Forearm of a welding robot: it rolls about J4 and carries the bending wrist on J5. Origin where the axes cross; x toward the elbow, y along J5, z up.

- Elbow end: reducer flange Ø134, face x 347, twelve M5 and one Ø4 dowel on Ø122; 92 N m peak roll, 64 N m bending.
- Cable guard tube: Ø44 spigot at x 310, three M3 on Ø52. Four 5 mm leads enter at z 41 through a Ø20 × 12 bush.
- Torch cable Ø26 runs along x and needs room to bow.
- Wrist hub: Ø90, y ±43; swings 105° up, 130° down.
- J5 reducer: Ø70, y −32 to −62, held by a screwed plate; 57 N m peak.
- Opposite bearing: Ø65 × 7, y 50 to 57, free to float.
- J5 motor: 40 square, 107 long, parallel to J5 and 162.5 away, 15° above x; belt on the −y side, adjustable.
- Connectors of the J6 motor, in the wrist: a clip on the +y side at x 88, y 57, z 17, with two M3 32 mm apart across the beam.
- Spatter and dust; 300 a year.

The torch cable has to run down the middle, so the forearm is a fork: two beams, each 40 mm thick, with a 90 mm channel between them. The hub has 2 mm on each side, and the cable can bow 32 mm either way.

A bridge over the channel ties the beams together and houses the motor, which lies across the fork. The beams are hollow from outside, for the belt on one side and the leads on the other. A 7 mm ledge round each opening takes a flat cover with seven M3, which keeps spatter out. An 8 mm wall separates the belt from the cable.

With these hollows it is a cored sand casting in A356, T6 treated before machining. The Ø70 reducer seat and the Ø65 bearing seat are bored in one clamping, so they line up. The bearing's seat is 12 mm deep for a 7 mm ring, which lets it float. At the elbow end a radial slot takes the dowel, so that only the Ø134 bore centres.

CAD program (build123d, mm):

```python
"""Forearm. J4 and J5 cross at x = -600 here, so x is the brief's x less 600; y and z are the same."""

from functools import cache
from math import acos, atan2, cos, degrees, hypot, radians, sin, tan
from typing import NamedTuple
from build123d import *

FOREARM_LENGTH = 600
DRAFT = tan(radians(1.1))  # on the outer cast walls; the cored ones are drawn straight
LEAD_IN = 0.5
SLOT_PLAY, SLOT_ROOM = 0.02, 1  # of a dowel between the flanks of its slot, and toward each end
OUT = 4  # a core runs out so far beyond its casting
PITCH = {3: 0.5, 4: 0.7, 5: 0.8, 6: 1, 8: 1.25, 10: 1.5, 12: 1.75, 16: 2, 20: 2.5, 32: 1.5}
TAP_DRILL = {3: 2.5, 4: 3.3, 5: 4.2, 6: 5, 8: 6.8, 10: 8.5, 12: 10.2, 16: 14, 20: 17.5, 32: 30.5}


def top(z, x=0, y=0):
    return Plane((x, y, z), (1, 0, 0), (0, 0, 1))


def under(z, x=0, y=0):
    return Plane((x, y, z), (1, 0, 0), (0, 0, -1))


def near(y, x=0, z=0):
    return Plane((x, y, z), (1, 0, 0), (0, -1, 0))


def far(y, x=0, z=0):
    return Plane((x, y, z), (1, 0, 0), (0, 1, 0))


def rear(x, y=0, z=0):
    return Plane((x, y, z), (0, 1, 0), (1, 0, 0))


def polar(r, angle, x=0, y=0):
    return x + r * cos(radians(angle)), y + r * sin(radians(angle))


def ring(pcd, count, start=0):
    return [polar(pcd / 2, start + 360 * k / count) for k in range(count)]


def flipped(spots):
    """The same places, seen from the opposite face."""
    return [(u, -v) for u, v in spots]


def corners(points):
    """The circles of an outline, from its corners (x, y, radius), anticlockwise."""
    circles = []
    for a, (x, y, r), b in zip(points[-1:] + points, points, points[1:] + points[:1]):
        come, go = Vector(x - a[0], y - a[1]).normalized(), Vector(b[0] - x, b[1] - y).normalized()
        turn = come.cross(go).Z
        centre = Vector(x, y) + (go - come) * (r / abs(turn))
        circles.append((centre.X, centre.Y, r if turn > 0 else -r))
    return circles


def oblong(x0, y0, x1, y1, r):
    return corners([(x0, y0, r), (x1, y0, r), (x1, y1, r), (x0, y1, r)])


def inset(circles, by):
    return [(x, y, r - by) for x, y, r in circles]


def outline(circles):
    """Arcs and their tangents round circles (x, y, r), anticlockwise; a negative r is a hollow curve."""
    if len(circles) == 1:
        return Wire.make_circle(circles[0][2], top(0, *circles[0][:2]))
    pairs = list(zip(circles, circles[1:] + circles[:1]))
    normals = [degrees(atan2(b[1] - a[1], b[0] - a[0]) - acos((a[2] - b[2]) / hypot(b[0] - a[0], b[1] - a[1]))) for a, b in pairs]
    edges = []
    for ((x, y, r), (nx, ny, nr)), start, end in zip(pairs, normals[-1:] + normals, normals):
        sweep = (end - start) % 360 if r > 0 else -((start - end) % 360)
        edges.append(Edge.make_three_point_arc(*(polar(r, start + sweep * k, x, y) for k in (0, 0.5, 1))))
        edges.append(Edge.make_line(polar(r, end, x, y), polar(nr, end, nx, ny)))
    return Wire(edges)


def sketch(circles):
    face = Face(outline(circles))
    return face if face.normal_at().Z > 0 else -face


def disc(d):
    return sketch([(0, 0, d / 2)])


def half_section(profile):
    """The sketch of a body of revolution about z, from corners (diameter, height), or (diameter, height, radius)."""
    face = Face(Wire.make_polygon([(p[0] / 2, 0, p[1]) for p in profile]))
    for d, h, r in (p for p in profile if len(p) == 3):
        face = face.fillet_2d(r, [face.vertices().sort_by_distance((d / 2, 0, h))[0]])
    return face


def axis_of(at):
    return Axis(at.origin, at.z_dir)


def prism(circles, at, start, end):
    return Solid.extrude(at.offset(start) * sketch(circles), at.z_dir * (end - start))


def drafted(circles, parting, *heights, edge=0):
    """A body that narrows with its distance from the parting; edge rounds the rim of its outer faces."""
    body = Solid.make_loft([parting.offset(h) * outline(inset(circles, abs(h) * DRAFT)) for h in heights], ruled=True)
    if edge:
        ends = [h for h in (heights[0], heights[-1]) if abs(h) == max(abs(k) for k in heights if k * h >= 0) and h]
        body = body.fillet(edge, [e for e in body.edges() if any(all(abs(parting.to_local_coords(e @ t).Z - h) < 1e-4 for t in (0, 0.5, 1)) for h in ends)])
    return body


def turned(profile, at=Plane.XY):
    return at * Solid.revolve(half_section(profile), 360, Axis.Z)


def rod(d, at, start, end):
    return Solid.make_cylinder(d / 2, abs(end - start), at.offset(min(start, end)))


def block(x0, x1, y0, y1, z0, z1):
    return Solid.make_box(x1 - x0, y1 - y0, z1 - z0, top(z0, x0, y0))


def spotted(at, spots):
    return [Plane(at.from_local_coords((u, v, 0)), at.x_dir, at.z_dir) for u, v in spots]


class Holes(NamedTuple):
    """Like holes in the face at. kind: drill, flat (spot face), ream, tap (both blind), ream through or tap through; above: metal that may stand before the face;
    fine: the pitch of a fine thread."""
    at: Plane
    spots: list
    d: float
    depth: float
    kind: str = "drill"
    above: float = 0
    fine: float = 0

    @property
    def pitch(self):
        return self.fine or PITCH[self.d]

    @property
    def drill(self):
        if "tap" in self.kind:
            return self.d - self.fine if self.fine else TAP_DRILL[self.d]
        return round(self.d - 0.2 * ("ream" in self.kind), 1)

    @property
    def run_out(self):
        return 2 * self.pitch if "tap" in self.kind else 0.6

    def cutters(self):
        steps = [(self.d, self.above), (self.d, -self.depth)]
        if self.kind in ("tap", "ream"):
            steps += [(self.drill, -self.depth), (self.drill, -self.depth - self.run_out)]
        return [turned([(0, self.above), *steps, (0, steps[-1][1])], place) for place in spotted(self.at, self.spots)]


class Bore(NamedTuple):
    """A stepped bore in the face at: steps (diameter, depth); those named in fits are H7, with a lead-in."""
    at: Plane
    steps: list
    fits: tuple = ()

    def cutters(self):
        profile, start = [(0, 0)], 0
        for d, depth in self.steps:
            profile += [(d + 2 * LEAD_IN, -start), (d, -start - LEAD_IN)] if d in self.fits else [(d, -start)]
            profile.append((d, -depth))
            start = depth
        return [turned(profile + [(0, -start)], self.at)]


class Slot(NamedTuple):
    """A dowel's slot in the face at, pointing at the pilot on its origin: the pilot centres, the flanks clock."""
    at: Plane
    radius: float
    angle: float
    d: float
    depth: float

    @property
    def spots(self):
        return [polar(self.radius, self.angle)]

    @property
    def ends(self):
        return [(*polar(self.radius + side * SLOT_ROOM, self.angle), (self.d + SLOT_PLAY) / 2) for side in (-1, 1)]

    def cutters(self):
        return [prism(self.ends, self.at, -self.depth, 0)]


def machine(features):
    """Cuts bores, slots and holes from the part that is being built."""
    for feature in features.values():
        add(feature.cutters(), mode=Mode.SUBTRACT)


SMALL_DOWEL_DEEP = 5
DOWEL_SPARE = 0.5
MARK_SLOT = (3.2, 2.5)
BARREL = 166
J4_SEAM = -249
J4_UNIT = 134
J4_OUTPUT = J4_SEAM - 4
J4_PCD = 122
J4_OUTER_SPOTS = ring(J4_PCD, 12, 15)


def mark_slot(z):
    """A gauge drops into the slots of elbow and forearm at the zero of J4."""
    wide, deep = MARK_SLOT
    return block(J4_SEAM - 16, J4_SEAM + 15, -BARREL / 2 - 4, deep - BARREL / 2 - 3, z - wide / 2, z + wide / 2)


FORK_OUTER, FORK_INNER = 85, 45
ROOT_FACE = J4_SEAM - 1
ROOT_HOLLOW, ROOT_FLOOR, ROOT_BLEND, ROOT_BORE = 104, -290, 8, 44
GUARD_SPOTS = ring(52, 3, 30)
ROOT_BUSH = (20, 12)
ROOT_BUSH_AT = rear(ROOT_FLOOR, 0, 41)
J5_BELT_SPAN, BEAM_RISE = 162.5, 15
J5_MOTOR_AT = polar(J5_BELT_SPAN, BEAM_RISE, -FOREARM_LENGTH, 0)
FOREARM_SIDE = [(-FOREARM_LENGTH, 0, 50), (-385, -73, -76), (-287, -96, 9), (-276, -92, 7), (-353, 56, 54), (-371, -60, 170), (-566, 205, -157)]
COVER = [(-FOREARM_LENGTH, 0, 43), (*J5_MOTOR_AT, 39), (-562, 205, -162)]
CHANNEL_END, FORK_ROOT = -296, -395
BRIDGE = corners([(J5_MOTOR_AT[0] - 30, 15, 12), (-400, 15, 30), (-370, 25, 30), (-270, 25, 1), (-270, 160, 1), (J5_MOTOR_AT[0] - 30, 160, 1)])
J5_MOTOR_ROOM = oblong(J5_MOTOR_AT[0] - 24, J5_MOTOR_AT[1] - 22, J5_MOTOR_AT[0] + 24, J5_MOTOR_AT[1] + 22, 6)
BRIDGE_HOLLOW = corners([(J5_MOTOR_AT[0], 22, 2), (-402, 22, 30), (-372, 31, 30), (-307, 31, 2), (-307, 54, 2), (-352, 100, 5),
                         (-400, 97, 40), (J5_MOTOR_AT[0], 80, 2)])
HUMP_HOLLOW = corners([(-396, 30, 4), (-352, 53, 10), (-305, 53, 4), (-322, 103, 30), (-396, 100, 6)])
LEAD_WAY = oblong(-425, 43, -386, 66, 5)  # for the leads of J5 and J6
COVER_LEDGE, FOREARM_WALL = 7, 7
LEDGE_MIDDLE = COVER[0][2] - COVER_LEDGE / 2  # from J5; the upper screw stands on the ledge's straight run
COVER_SPOTS = [(10 - FOREARM_LENGTH, LEDGE_MIDDLE), *(polar(LEDGE_MIDDLE, a, -FOREARM_LENGTH, 0) for a in (165, 255)),
               polar(37.5, BEAM_RISE - 88.6, *polar(J5_BELT_SPAN / 2, BEAM_RISE, -FOREARM_LENGTH, 0)), *(polar(35.5, a, *J5_MOTOR_AT) for a in (-75, -10, 65))]
BELT_FLOOR, PIVOT_FLOOR = -53, 57
J5_UNIT = 70
J5_LONG = 30
J5_FACE = -32
J5_BACK = J5_FACE - J5_LONG
UNIT_PLATE_SPOTS, UNIT_SEAT_END = [(43, -16), (43, 16), (55, -8), (55, 8)], 66
PIVOT_BEARING = (50, 65, 7)  # 6810
PIVOT_SEAT = PIVOT_BEARING[1]  # H7: the J5 unit locates the wrist, so this outer ring floats; its inner ring is held on both sides
MOTOR_PLATE_SLOTS = [(-36, 11), (-36, -13), (-53, -3)]
ALONG_BEAM = (cos(radians(BEAM_RISE)), 0, sin(radians(BEAM_RISE)))
J5_MOTOR_PLANE = Plane((J5_MOTOR_AT[0], BELT_FLOOR, J5_MOTOR_AT[1]), ALONG_BEAM, (0, -1, 0))
UNIT_PLATE_AT = Plane((-FOREARM_LENGTH, J5_BACK, 0), ALONG_BEAM, (0, -1, 0))
J6_PLUGS_AT = Plane((88 - FOREARM_LENGTH, PIVOT_FLOOR, 17), ALONG_BEAM, (0, 1, 0))  # under the far cover
J6_PLUG_SPOTS = [(0, -16), (0, 16)]
FOREARM_CASTING = {
    "root": Bore(rear(ROOT_FACE), [(J4_UNIT, ROOT_FACE - J4_OUTPUT)], (J4_UNIT,)),
    "J4 unit": Holes(rear(J4_OUTPUT), J4_OUTER_SPOTS, 5, 12, "tap"),
    "J4 dowel slot": Slot(rear(J4_OUTPUT), J4_PCD / 2, 0, 4, SMALL_DOWEL_DEEP + DOWEL_SPARE),
    "guard bore": Bore(rear(ROOT_FLOOR), [(ROOT_BORE, ROOT_FLOOR - CHANNEL_END)]),
    "guard tube": Holes(rear(ROOT_FLOOR), GUARD_SPOTS, 3, ROOT_FLOOR - CHANNEL_END, "tap through"),
    "lead bush": Holes(ROOT_BUSH_AT, [(0, 0)], *ROOT_BUSH, "flat", ROOT_BLEND),
    "lead way": Holes(ROOT_BUSH_AT, [(0, 0)], ROOT_BUSH[0] - 2, ROOT_BUSH[1] + 6),
    "J5 bore": Bore(near(J5_BACK, -FOREARM_LENGTH), [(J5_UNIT, -J5_BACK - FORK_INNER)]),  # H7; the unit has the lead-in
    "J5 unit": Holes(UNIT_PLATE_AT, UNIT_PLATE_SPOTS, 5, 11, "tap"),
    "J5 zero mark": Holes(under(1 - FOREARM_SIDE[0][2], -FOREARM_LENGTH, FORK_INNER + 4), [(0, 0)], 3, 2, above=1),
    "J6 plugs": Holes(J6_PLUGS_AT, J6_PLUG_SPOTS, 3, 7, "tap"),
    "motor plate": Holes(J5_MOTOR_PLANE, MOTOR_PLATE_SLOTS, 4, -BELT_FLOOR - FORK_INNER, "tap through"),
    "pivot bore": Bore(far(PIVOT_FLOOR, -FOREARM_LENGTH), [(PIVOT_SEAT, PIVOT_FLOOR - FORK_INNER)], (PIVOT_SEAT,)),  # bored in line with the J5 bore
    "near cover": Holes(near(-FORK_OUTER), COVER_SPOTS, 3, 8, "tap"),
    "far cover": Holes(far(FORK_OUTER), flipped(COVER_SPOTS), 3, 8, "tap"),
}


@cache
def forearm_skin():
    with BuildPart() as skin:
        add(drafted(FOREARM_SIDE, near(0), -FORK_OUTER, 0, FORK_OUTER, edge=5))
        # Below the beams the root is round.
        add(Solid.extrude(rear(-375) * Face(Wire.make_polygon([(0, -22), (-100, -6), (-100, -120), (100, -120), (100, -6)])), (120, 0, 0)) - rod(BARREL,
                rear(0), -400, -200), mode=Mode.SUBTRACT)
        add([rod(BARREL, rear(0), -292, ROOT_FACE), rod(BARREL, rear(0), -320, -292) & block(-320, -292, -90, 90, 0, 90)])
        add(drafted(oblong(ROOT_FACE - 14, -12, ROOT_FACE - 0.3, 12, 1), near(-BARREL / 2 + 3), 0, 6))
    return skin.part


@cache
def forearm_channel():
    """The open way of the torch cable."""
    with BuildPart() as channel:
        extrude(rear(-680) * sketch([(0, 0, FORK_INNER), (FORK_INNER - 5, 130, 5), (5 - FORK_INNER, 130, 5)]), 680 + CHANNEL_END)
        add(block(-680, FORK_ROOT, -FORK_INNER, FORK_INNER, -80, 0))
        extrude(near(0) * sketch(BRIDGE), FORK_OUTER, both=True, mode=Mode.SUBTRACT)
        revolve(rear(0) * half_section([(0, ROOT_FLOOR), (ROOT_HOLLOW, ROOT_FLOOR, ROOT_BLEND), (ROOT_HOLLOW, ROOT_FACE + OUT), (0, ROOT_FACE + OUT)]), axis_of(rear(0)))
    return channel.part


@cache
def forearm_room():
    """The belt room, the pivot's room, and the hollow of bridge and hump between them."""
    with BuildPart() as room:
        extrude(near(BELT_FLOOR) * sketch(inset(COVER, COVER_LEDGE)), FORK_OUTER + OUT + BELT_FLOOR)
        extrude(near(BELT_FLOOR, -FOREARM_LENGTH) * disc(2 * UNIT_SEAT_END), BELT_FLOOR - J5_BACK, mode=Mode.SUBTRACT)
        extrude(near(FORK_OUTER + OUT) * sketch(inset(COVER, COVER_LEDGE)), FORK_OUTER + OUT - PIVOT_FLOOR)
        extrude(near(PIVOT_FLOOR + 1) * sketch(J5_MOTOR_ROOM), PIVOT_FLOOR + 2 - BELT_FLOOR)
        extrude(near(0) * sketch(BRIDGE_HOLLOW), FORK_INNER - 5, both=True)
        extrude(near(0) * sketch(HUMP_HOLLOW), FORK_OUTER - FOREARM_WALL, both=True)
        extrude(near(75) * sketch(LEAD_WAY), 75 - PIVOT_FLOOR)
    return room.part


with BuildPart() as forearm:
    add(forearm_skin())
    add(forearm_channel(), mode=Mode.SUBTRACT)
    add(forearm_room(), mode=Mode.SUBTRACT)
    add(mark_slot(0), mode=Mode.SUBTRACT)
    machine(FOREARM_CASTING)

result = forearm.part
```
